- Purpose: the socket in a meter's nose that a removable attachment screws into by hand. A light beam passes through it.
- Datum: the ring's inner end, z = 0, outward positive; mm.
- Attachment: spigot 18 across and 9 long, with a right-hand groove of 2.5 pitch, 16.4 across at its root, 0.9 wide there, with 30° flanks. The groove ends 3 below a 23.7 shoulder, which must stop at z = 10.3.
- Case: two half shells that close around the ring and end at z = 10. A rib in each has its face at z = 2.15. The front shell takes cement.
- Behind: an optics holder with a flange of 27 x 22, rounded at its ends, and a centring lip 18.3 across and 0.8 high.
- Loads: 0.5 N·m of tightening; 10 N sideways on the attachment at z = 57.
- 20,000 pieces a year, for dusty workshops.

The side load tips the attachment with 10 × 46.8 = 468 N·mm at the ring's face. Over a 10.4 mm radius that is a pull of 45 N on the thread, less than the roughly 70 N of tightening, so a moulded plastic thread is enough.

I mould the ring in ABS with a single ridge of 0.9 turn. Since the ridge never overlaps itself, the two halves of the tool can meet along its crest and pull straight apart. Its root is 1.7 mm wide and 51.7 mm long, which holds about 1,900 N in shear at 22 MPa.

The bore is 18.3 mm at its narrowest and opens toward both ends. Its outer 2.5 mm is plain, and lines the spigot up before the thread starts.

A 2 mm flange sits behind the shells' ribs. Two keys, 23.2 mm across and 4.4 mm wide, stop the ring turning; each takes about 500 / 22 = 23 N. The ring is 10.3 mm long, so the shoulder stops on it and clears the shells.

CAD program (FreeCAD, mm):

```python
"""Nose ring. Its plain mouth lines the adapter up before the thread starts."""

from math import radians, sqrt, tan
import FreeCAD as App
import Part
from FreeCAD import Vector

PLAY = 0.1
RIB_DRAFT = 0.6
THREAD, THREAD_ROOT, PITCH, FLANK, THREAD_PLAY = 18, 16.4, 2.5, tan(radians(30)), 0.3  # moulded on both pieces
THREAD_END = -3
THREAD_GROOVE = 0.9
RIDGE_START, RIDGE_TURNS, WAIST_Z = -1.15, 0.9, 5.8  # the ring's ridge stays under one turn, for want of an unscrewing core
RING_Z, RING_D, RING_KEY = 150, 21, (23.2, 4.4)
NOSE_FLANGE = (27, 22)
FLANGE_T = 2
ADAPTER_Z = 160.3
SPIGOT_R = 0.4


def section(corners):
    """A closed wire through these corners (radius, height), on the +x side."""
    points = [Vector(r, 0, z) for r, z in corners]
    return Part.makePolygon(points + points[:1])


def helical(corners, lead, turns):
    """A section with these corners (radius, height), swept up a right-hand helix from the +x side."""
    helix = Part.makeHelix(lead, lead * turns, corners[0][0])
    return Part.Wire(helix).makePipeShell([section(corners)], True, True)


def on_thread(turn):
    """The place so many turns up the thread from the end of the adapter's groove."""
    return App.Placement(Vector(0, 0, THREAD_END + turn * PITCH), App.Rotation(Vector(0, 0, 1), 90 + 360 * turn))


def thread(turns, play=0):
    """The adapter's groove or, with play, the ring's ridge, which bears on the groove's lower flank."""
    root, inner, outer, width = THREAD_ROOT / 2, play / 2, (THREAD - THREAD_ROOT) / 2 + THREAD_PLAY, THREAD_GROOVE - play
    return helical([(root + inner, -inner * FLANK), (root + outer, -outer * FLANK),
                    (root + outer, width + outer * FLANK), (root + inner, width + inner * FLANK)], PITCH, turns)


def ring_outline(z):
    """The ring with its two ribs at height z, drawn in by the draft, with round inner corners."""
    inset = z * tan(radians(RIB_DRAFT))
    r = RING_D / 2
    x, y = RING_KEY[0] / 2 - inset, RING_KEY[1] / 2 - inset
    # where rib and ring meet at z = 0, the centre of the inner corner's rounding
    corner = Vector(sqrt(r ** 2 - (RING_KEY[1] / 2) ** 2), RING_KEY[1] / 2, 0)
    on_ring = corner * (1 - inset / r)
    middle = corner + (corner * (-1 / r) + Vector(0, -1, 0)).normalize() * inset

    edges = []
    for side in (1, -1):
        def at(px, py):
            return Vector(side * px, side * py, z)

        edges += [
            Part.LineSegment(at(x, -y), at(x, y)).toShape(),
            Part.LineSegment(at(x, y), at(corner.x, y)).toShape(),
            Part.Arc(at(corner.x, y), at(middle.x, middle.y), at(on_ring.x, on_ring.y)).toShape(),
            Part.Arc(at(on_ring.x, on_ring.y), at(0, r - inset), at(-on_ring.x, on_ring.y)).toShape(),
            Part.Arc(at(-on_ring.x, on_ring.y), at(-middle.x, middle.y), at(-corner.x, y)).toShape(),
            Part.LineSegment(at(-corner.x, y), at(-x, y)).toShape(),
        ]
    return Part.Wire(edges)


height, bore = ADAPTER_Z - RING_Z, THREAD + THREAD_PLAY
mouth = bore + PLAY

end, side_y = NOSE_FLANGE[0] / 2, NOSE_FLANGE[1] / 2
straight = end - side_y
flange = Part.Face(Part.Wire([
    Part.LineSegment(Vector(-straight, -side_y, 0), Vector(straight, -side_y, 0)).toShape(),
    Part.Arc(Vector(straight, -side_y, 0), Vector(end, 0, 0), Vector(straight, side_y, 0)).toShape(),
    Part.LineSegment(Vector(straight, side_y, 0), Vector(-straight, side_y, 0)).toShape(),
    Part.Arc(Vector(-straight, side_y, 0), Vector(-end, 0, 0), Vector(-straight, -side_y, 0)).toShape(),
])).extrude(Vector(0, 0, FLANGE_T))
opening = Part.Face(section([
    (0, 0),
    ((mouth + PLAY / 2) / 2, 0),
    (bore / 2, WAIST_Z),
    (mouth / 2, height - SPIGOT_R),
    ((mouth + SPIGOT_R) / 2, height),
    (0, height),
])).revolve(Vector(0, 0, 0), Vector(0, 0, 1), 360)
ridge = thread(RIDGE_TURNS, THREAD_PLAY)
ridge.Placement = App.Placement(Vector(0, 0, height), App.Rotation()) * on_thread(RIDGE_START)

# the ring stands on the flange
ring = Part.makeLoft([ring_outline(FLANGE_T), ring_outline(height)], True, True)
ring = ring.fuse(flange).cut(opening).fuse(ridge).removeSplitter()

result = ring
Part.show(result)
```
